This foot carries the face plate and camera of a small indoor robot as one removable head, and takes its knocks: 20 N straight back at z 52.8 or on the lens at z 38.9, in mm from the middle of its lower front edge on the deck, with y rearward. The face plate lies on y 0 and has M1.6 threads at x ±16.5, z 46.1; the camera board's front is at y 6.7, with M2 screws from behind at x ±15.5, z 38.9, and its lens holder, 24.6 wide, points forward through the foot, while the board's solder tails reach forward to y 5.5 at z 20.9 to 23.5, out to x ±15.3; M2.5 screws go down at (±20.3, 9.7) into a chassis rib that ends at y 11.9. Behind stand a circuit board's 33 wide nose from y 10.4 and its full width from y 16.1, motor leads rise at y 5.4 to 10.9 within x ±10.5, the heads of the deck's screws, 5 across, stand on the deck at (±26, 10.1), and 1,000 feet are needed a year.

The foot must hold the camera still under a 20 N knock, and has threads and faces on several levels, so I mill it from 6061-T6 bar and paint it.

It is an open frame, 37 × 51.5 mm, with a 26 mm window that clears the lens holder by 0.7 mm a side. The legs are 5.5 mm wide and 4.5 mm deep. They thicken to 6.7 mm at two seats, which set the camera's distance from the plate, and thin to 3 mm at the top for the plate's screws.

Two heels, 6 mm high, reach back 15.2 mm beside the board's nose, 0.5 mm clear of it. Under the top knock the foot tips over the rib's rear edge, 2.2 mm behind the screws: 20 × 52.8 / 2.2 = 480 N, or 240 N a screw. The heel at its screw hole sees 28 MPa, a tenth of the alloy's yield. The sill between the heels is 4.5 mm deep, to pass ahead of the leads.

The part in CadQuery (millimetres):

```python
"""Plate foot. The origin is the middle of the lower front edge; the plate lies on the face y = 0."""

import cadquery as cq

SIDES = (-1, 1)  # right, left
CHASSIS_H = 15
CHASSIS_Z = 5.4
RIB_Y = 36.7  # middle of the cross ribs
FOOT_SCREWS = [(20.3 * side, -RIB_Y) for side in SIDES]
M16_CLEAR = 1.8
M25_CLEAR = 2.9
DECK_T = 2
DECK_Z = CHASSIS_Z + CHASSIS_H
DECK_TOP = DECK_Z + DECK_T
PCB_T = 1.6
LENS_Z = 61.3
CAMERA_PINS_Y = -27.2  # middle of the angled socket's two rows
CAMERA_SOCKET_GAP, CAMERA_SOCKET_L, CAMERA_HEADER_BODY = 2.3, 6.3, 2
HEADER_PLAY = 0.3  # the header stops short of its socket, so that only the plate foot places the camera
CAMERA_BACK = CAMERA_PINS_Y - CAMERA_SOCKET_GAP - CAMERA_SOCKET_L - HEADER_PLAY - CAMERA_HEADER_BODY
CAMERA_FACE = CAMERA_BACK - PCB_T
CAMERA_SCREWS = 31
PLATE_BACK = -46.4
PINHOLE_X = 16.5
PINHOLE_Z = 68.5
FOOT_W, FOOT_H, FOOT_T, FOOT_R, FOOT_TOP_T = 37, 51.5, 4.5, 4, 3
FOOT_WINDOW_W, FOOT_WINDOW_H, FOOT_FILLET = 26, 42.3, 2.6
HEEL_IN, HEEL_OUT, HEEL_L, HEEL_H, HEEL_R, HEEL_WEB = 17, 23.1, 15.2, 6, 1.5, 5
SEAT_T, SEAT_H, SEAT_Z = CAMERA_FACE - PLATE_BACK, 8, LENS_Z - DECK_TOP  # the camera board's two seats


def foot_base():
    """The sill and the two heels, which reach back beside the radio board's nose."""
    half = [(FOOT_W / 2, 0), (FOOT_W / 2, FOOT_T + FOOT_FILLET), (HEEL_OUT, FOOT_T + FOOT_FILLET), (HEEL_OUT, HEEL_L), (HEEL_IN, HEEL_L),
            (HEEL_IN, FOOT_T + HEEL_WEB), (HEEL_IN - HEEL_WEB, FOOT_T)]
    base = cq.Workplane("XY").polyline(half + [(-x, y) for x, y in reversed(half)]).close().extrude(HEEL_H)
    for (x, y), radius in zip(half[1:], (FOOT_FILLET, *[HEEL_R] * 3, FOOT_FILLET, FOOT_FILLET)):
        base = (
            base.edges("|Z")
            .filter(lambda e: abs(abs(e.Center().x) - x) + abs(e.Center().y - y) < 0.01)
            .fillet(radius)
        )
    return base


above = (True, False, False)
window = (
    cq.Workplane("XY", origin=(0, 0, HEEL_H))
    .box(FOOT_WINDOW_W, SEAT_T, FOOT_WINDOW_H, centered=above)
    .edges("|Y")
    .fillet(FOOT_FILLET)
)
foot = (
    cq.Workplane("XY")
    .box(FOOT_W, SEAT_T, FOOT_H, centered=above)
    .edges("|Y and >Z")
    .fillet(FOOT_R)
    .cut(window)
    .cut(cq.Workplane("XY", origin=(0, FOOT_T, 0)).box(FOOT_W, SEAT_T, SEAT_Z - SEAT_H / 2, centered=above))
    .cut(cq.Workplane("XY", origin=(0, FOOT_TOP_T, SEAT_Z + SEAT_H / 2)).box(FOOT_W, SEAT_T, FOOT_H, centered=above))
    .union(foot_base())
)

heel_holes = (
    cq.Workplane("XY")
    .pushPoints([(x, y - PLATE_BACK) for x, y in FOOT_SCREWS])
    .circle(M25_CLEAR / 2)
    .extrude(HEEL_H)
)
camera_holes = (
    cq.Workplane("XZ")
    .pushPoints([(side * CAMERA_SCREWS / 2, SEAT_Z) for side in SIDES])
    .circle(2 / 2)
    .extrude(-SEAT_T)
)
pinholes = (
    cq.Workplane("XZ")
    .pushPoints([(side * PINHOLE_X, PINHOLE_Z - DECK_TOP) for side in SIDES])
    .circle(M16_CLEAR / 2)
    .extrude(-SEAT_T)
)

result = foot.cut(heel_holes).cut(camera_holes).cut(pinholes)
```
